Under the plastic skin of a navigation cart's shelf lies the piece that carries its load. x is forward and y sideways from the cart's origin, in mm.

- Support: a casting with a flat top from x = −524 to −210, 280 wide, with M6 threads at x = −440 and −285, y = ±100.
- Mast: 120 × 160, centred on x = −438, passes through upright.
- Skin: bonded to the top face, which must be flush. It runs forward to x = 215, with front corners of 150 radius, and should be backed to within about 80 of its front edge.
- A keyboard tray hangs below on M4 screws at x = −5 and 15, y = ±167, driven upward.
- Load: 100 N anywhere on the skin, without lasting bend.
- Indoors, hidden; 50 a year.

The plate overhangs its support by 355 mm, from x = −210 to 145. The skin reaches 70 mm further, so with 100 N at its front edge the lever is 425 mm and the moment 42.5 N m. On a section about 322 wide and 6 thick that gives 22 MPa, far from yield. Taken as clamped at the support's edge, the plate sags about 4.6 mm at its front before the skin helps. Aluminium 6061 keeps it light, and laser cutting gives the whole outline in one step.

Six millimetres also hold enough thread for the tray's M4 screws, so no nuts are needed. The four M6 holes are countersunk to 13.8 on top, so the heads stay below the skin.

A notch open to the back goes round the mast, with 4 mm of room at the sides and 3 in front. The plate widens from 280 mm behind to about 366 near the front, to back the skin and reach the tray's screws. Its front corners have 80 mm radii, to stay inside the skin's.

The part in build123d (millimetres):

```python
"""Shelf plate."""

import math
from collections import namedtuple
from build123d import *

MAST_X = -438
MAST = (120, 160, 4, 30)
SHELF_X = (-535, 215)
KEY_TRAY = (45, 175, 205)
KEY_TRAY_ARM = (80, 5, 40)
PITCH = {2: 0.4, 2.5: 0.45, 3: 0.5, 4: 0.7, 5: 0.8, 6: 1, 8: 1.25, 10: 1.5, 12: 1.75}
TAP_DRILL = {2: 1.6, 2.5: 2.05, 3: 2.5, 4: 3.3, 5: 4.2, 6: 5, 8: 6.8, 10: 8.5, 12: 10.2}
CLEARANCE = {2: 2.4, 2.5: 2.9, 3: 3.4, 4: 4.5, 5: 5.5, 6: 6.6, 8: 9, 10: 11, 12: 13.5}
UP, DOWN = (0, 0, 1), (0, 0, -1)


def corners(outline):
    """(diameter, z) or (diameter, z, chamfer) to (radius, z), with the chamfers cut."""
    points, out = [Vector(p[0] / 2, p[1]) for p in outline], []
    for k, p in enumerate(outline):
        ends = [points[k] + (q - points[k]).normalized() * p[2] for q in (points[k - 1], points[(k + 1) % len(points)])] if len(p) > 2 else [points[k]]
        out += [(round(q.X, 4), round(q.Y, 4)) for q in ends]
    return [p for k, p in enumerate(out) if p != out[k - 1]]


def half(outline, frame=Location()):
    """The half section of a turned shape."""
    return Face(Wire.make_polygon([(frame * Pos(r, 0, z)).position for r, z in corners(outline)]))


def spun(outline, frame=Location()):
    """A turned body about the Z axis of a frame."""
    return Solid.revolve(half(outline), 360, Axis.Z).moved(frame)


def rounded(points, plane=Plane.XY):
    """A face through corners (u, v) or (u, v, radius)."""
    flat, stops = [Vector(p[0], p[1]) for p in points], []
    for k, p in enumerate(points):
        here = flat[k]
        if len(p) < 3 or not p[2]:
            stops.append([here])
            continue
        a, b = (flat[k - 1] - here).normalized(), (flat[(k + 1) % len(flat)] - here).normalized()
        angle = math.acos(a.dot(b)) / 2
        leg = p[2] / math.tan(angle)
        stops.append([here + a * leg, here + (a + b).normalized() * (p[2] / math.sin(angle) - p[2]), here + b * leg])
    edges = []
    for k, stop in enumerate(stops):
        edges += [Edge.make_three_point_arc(*stop)] if len(stop) > 1 else []
        if (stop[-1] - stops[(k + 1) % len(stops)][0]).length > 1e-6:
            edges.append(Edge.make_line(stop[-1], stops[(k + 1) % len(stops)][0]))
    return Face(Wire(edges)).moved(plane.location)


Bore = namedtuple("Bore", "kind at out d depth through sink")


def plain(points, out, d, depth, sink=None, through=True):
    return [Bore("clear", Vector(p), Vector(out), d, depth, through, sink) for p in points]


def clear(points, out, thread, depth, sink=None):
    return plain(points, out, CLEARANCE[thread], depth, sink)


def tapped(points, out, thread, depth, through=False):
    return [Bore("tap", Vector(p), Vector(out), thread, depth, through, None) for p in points]


def steps(hole):
    """Drill diameter, depth of its full diameter, and depth of the finished diameter."""
    if hole.kind == "tap":
        done = hole.depth + 2 * PITCH[hole.d] * hole.through
        return TAP_DRILL[hole.d], done + 2 * PITCH[hole.d], done
    done = hole.depth + 0.3 * hole.through
    return (round(hole.d - 0.2, 1), done + 0.6, done) if hole.kind == "ream" else (hole.d, done, done)


def drill(holes):
    """Cuts the holes out of the part that is being built."""
    bits = []
    for hole in holes:
        core, deep, done = steps(hole)
        wide, sunk = hole.sink or (hole.d, 0)
        mouth = [(wide + 0.4, 0.2), (hole.d, (hole.d - wide) / 2)] if sunk is None else [(wide, 0.2), (wide, -sunk), (hole.d, -sunk)] if sunk else [(wide, 0.2)]
        bits.append(spun([(0, 0.2), *mouth, (hole.d, -done), (core, -done), (core, -deep), (0, -deep - 0.3 * core)], Plane(hole.at, z_dir=hole.out).location * Rot(0, 0, 37)))
    add(bits, mode=Mode.SUBTRACT, clean=False)


def noted(builder, **features):
    """The finished part, with the feature lists that its programs are written from."""
    part = builder.part
    part.features = features
    return part


def make_plate(outline, thick, holes, cut=(), broken=0):
    """A laser-cut plate; cut lists its round openings (x, y, diameter), the holes are drilled, and broken is the chamfer on all its edges."""
    with BuildPart() as part:
        with BuildSketch():
            add(rounded(outline))
            for x, y, d in cut:
                with Locations((x, y)):
                    Circle(d / 2, mode=Mode.SUBTRACT)
        extrude(amount=thick)
        if holes:
            drill(holes)
        if broken:
            chamfer(part.faces().filter_by(Plane.XY).edges(), broken)
    return noted(part, outline=outline, thick=thick, holes=holes, cut=cut)


SHELF_PLATE_T = 6
SHELF_SCREWS = [(x, y) for x in (-440, -285) for y in (-100, 100)]
KEY_TRAY_TAB = 50


def key_tray_screws(z):
    return [(KEY_TRAY_ARM[1] + x, side * (KEY_TRAY[2] - KEY_TRAY_TAB + 12), z) for side in (1, -1) for x in (-10, 10)]


back, notch, front = MAST_X - 30, MAST_X + MAST[0] / 2 + 3, SHELF_X[1] - 70
outline = [(back, -140, 8), (front, -190, 80), (front, 190, 80), (back, 140, 8), (back, 84, 5), (notch, 84, 30), (notch, -84, 30), (back, -84, 5)]
holes = clear([(x, y, SHELF_PLATE_T) for x, y in SHELF_SCREWS], UP, 6, SHELF_PLATE_T, (13.8, None)) + tapped(key_tray_screws(0), DOWN, 4, SHELF_PLATE_T, True)

result = make_plate(outline, SHELF_PLATE_T, holes)
```
